- Purpose: back up a small service opening in a robot's hood, and give its cover a seat and a thread.
- Datum: the middle of the opening, on the skin's outer face; left and right as the robot has them. The opening is 122 wide and 31 high in 2 mm steel.
- The cover is 2 thick and sits flush. At its right end a tab, 2 thick and 29.8 high, reaches 10 deep.
- One captive M4 knob holds the cover, 36 to the left. Its shank ends 8 deep. A clip 7 across on the shank lies just behind the cover, down to 2.9 deep.
- A network socket behind the opening, 41 to 56 to the right, must be reached with a plug 12 wide and 8 high. Its mouth runs from 0.5 below the middle to 8 above.
- Above the opening a floor is welded inside the hood before this part goes in. Its underside is 20.5 above the middle.
- It is fixed to the hood before painting.
- 200 a year.

The skin is too thin to seat a flush cover or to hold an M4 thread, so a plate goes behind it. I use S235, 140 x 40 x 6, which laps the opening by 9 at the ends and 4.5 above and below. Its top edge is 0.5 under the hood's inner floor, too close for a fillet, so it is welded at the ends and along the lower edge.

One laser-cut window, 87 x 20, gives access to the socket with room for fingers beside the plug. The 5.5 left above and below it are the ledges on which the cover rests. At the right end the window opens out to the full 31 over a width of 6, so that the cover's tab can enter.

The knob decides the thickness. Its clip needs room behind the cover, so the M4 hole gets a counterbore 10 across and 2 deep. With 6 of plate, 4 of thread remain, one diameter, and the shank ends level with the back. Counterbore and thread are cut after the laser.

CAD program (CadQuery, mm):

```python
"""Hatch frame. z = 0 is the plate's front face, 2 behind the skin's outer face; x runs to the robot's left, y up."""

import cadquery as cq

HATCH_W = 122
HATCH_H = 31
KNOB_Y = 36
HATCH_FRAME = (140, 40, 6)
HATCH_REACH = 20
CLIP_ROOM_D = 10
CLIP_ROOM = 2


w, h, t = HATCH_FRAME
frame = (
    cq.Workplane("XY")
    .rect(w, h)
    .extrude(-t)
    .edges("|Z")
    .fillet(3)
    .faces(">Z")
    .workplane(origin=(-HATCH_W / 2, 0, 0))
    .rect(6, HATCH_H, centered=(False, True))
    .cutThruAll()
    .faces(">Z")
    .workplane(origin=(-HATCH_W / 2, 0, 0))
    .rect(HATCH_W / 2 + KNOB_Y - 10, HATCH_REACH, centered=(False, True))
    .cutThruAll()
    .faces(">Z")
    .workplane(origin=(KNOB_Y, 0, 0))
    .cboreHole(4, CLIP_ROOM_D, CLIP_ROOM)
)

result = frame
```
